Background: a carrier's lift frame rests on four bronze nuts that climb upright screws. This part joins each nut to the frame and keeps dirt off the screw. z = 0 is the frame's underside.

- Frame above: an M10 screw comes down on the axis. A 6 mm dowel, 17 mm off the axis, stops rotation.
- Nut below: its 50 mm flange meets this part at z −147. A 30 mm body rises 22 mm above that, and four M5 screws come up on a 40 mm circle.
- The 20 mm screw rises inside, up to z −37.
- Load 3.3 kN down, 0.5 kN up, 6.4 Nm of torque.
- The thread is greased through an M8 × 1 nipple, which points away from the dowel. Air must not be trapped as the screw enters.
- Room: 30 mm radius, apart from the nipple.
- 160 a year.

A plain turned bar does the whole job: 50 mm across, like the nut's flange, and 147 mm long. Free-cutting steel suits it, since most of the work is boring and tapping, and the stress is only a few MPa. Zinc protects the outside.

A 22 mm bore clears the screw and ends at z −34, 3 mm beyond the screw's highest point. The drill's cone goes on to z −27. The M10 hole from above, with its own point, is 24 mm deep, so about 3 mm of steel keeps the grease in.

At the bottom a 30 mm recess, 23 mm deep, centres the nut. The wall there is 10 mm, just enough for the M5 threads.

The nipple's hole is at z −115, 10 mm above the nut, so grease arrives where it is needed. A 4 mm breather at the top of the bore lets out air and surplus grease. On the dowel, the torque is 6.4 / 0.017 = 380 N.

CAD program (build123d, mm):

```python
"""Nut tube. Covers the screw and holds the grease, with a breather above it; its top is at z = 0."""

from functools import cache
from math import cos, radians, sin
from build123d import *

NUT_FLANGE, NUT_L, NUT_BODY_D, NUT_PCD = 12, 34, 30, 40
TUBE_D, TUBE_L, TUBE_BORE, TUBE_END, TUBE_DOWEL = 50, 147, 22, 34, 17
TUBE_THREAD_L, GREASE_Z, GREASE_D = 17, 32 - TUBE_L, 8  # grease nipple M8 x 1 just above the nut
BREATHER_D, BREATHER_Z = 4, -TUBE_END - 3  # lets air and surplus grease out of the top of the nut tube's bore
PITCH = {3: 0.5, 4: 0.7, 5: 0.8, 6: 1, 8: 1.25, 10: 1.5, 12: 1.75, 20: 2.5}
DOWEL_D, DOWEL_DEPTH = 6, 12
LOW = (Align.CENTER, Align.CENTER, Align.MIN)
UP = (0, 0, 1)
DOWN = (0, 0, -1)
FORE = (0, -1, 0)
AFT = (0, 1, 0)
RIGHT = (1, 0, 0)
CUT = Mode.SUBTRACT


def circle_of(pcd, count, start=0):
    return [(pcd / 2 * cos(radians(start + 360 * k / count)), pcd / 2 * sin(radians(start + 360 * k / count))) for k in range(count)]


def facing(point, direction):
    """A place whose z axis points that way."""
    return Location(Plane(point, z_dir=direction, x_dir=AFT if direction[0] else RIGHT))


def boss(d, z0, z1, at=((0, 0),), mode=Mode.ADD):
    with Locations(*[(x, y, z0) for x, y in at]):
        Cylinder(d / 2, z1 - z0, align=LOW, mode=mode)


def half_section(*corners):
    """The section of a turned piece from (diameter, z) corners; a third number chamfers the corner."""
    plain = [Vector(c[0] / 2, c[1]) for c in corners]
    points = []
    for k, corner in enumerate(corners):
        if len(corner) == 2:
            points.append(plain[k])
        else:
            points += [plain[k] + (other - plain[k]).normalized() * corner[2] for other in (plain[k - 1], plain[(k + 1) % len(plain)])]
    with BuildSketch(Plane.XZ) as section:
        Polygon(*[(p.X, p.Y) for p in points], align=None)
    return section.sketch


@cache
def blind_thread(d, depth):
    """What a blind tapped hole takes away below z = 0: the thread, three more pitches of core hole, and the drill's point."""
    core, floor = round(d - PITCH[d], 1), depth + 3 * PITCH[d]
    with BuildPart() as hole:
        revolve(half_section((0, 0), (d, 0), (d, -depth), (core, -depth), (core, -floor), (0, -floor - 0.3 * core)), Axis.Z)
    return hole.part


def tap(d, depth, points, z, down=True):
    with Locations(*[facing((x, y, z), UP if down else DOWN) for x, y in points]):
        add(blind_thread(d, depth), mode=CUT)


seat, end = NUT_L - NUT_FLANGE + 1 - TUBE_L, -TUBE_END
with BuildPart() as part:
    revolve(half_section((NUT_BODY_D, -TUBE_L, 0.6), (TUBE_D, -TUBE_L, 0.5), (TUBE_D, 0, 0.8), (0, 0), (0, end + 0.3 * TUBE_BORE), (TUBE_BORE, end), (TUBE_BORE, seat), (NUT_BODY_D, seat)), Axis.Z)
    tap(10, TUBE_THREAD_L, [(0, 0)], 0)
    tap(5, 11, circle_of(NUT_PCD, 4, 45), -TUBE_L, down=False)
    boss(DOWEL_D, -DOWEL_DEPTH, 0, [(0, TUBE_DOWEL)], CUT)
    with Locations(facing((0, 0, GREASE_Z), FORE)):
        Cylinder(GREASE_D / 2, TUBE_D, align=LOW, mode=CUT)
    with Locations(facing((0, 0, BREATHER_Z), FORE)):
        Cylinder(BREATHER_D / 2, TUBE_D, align=LOW, mode=CUT)

result = part.part
```
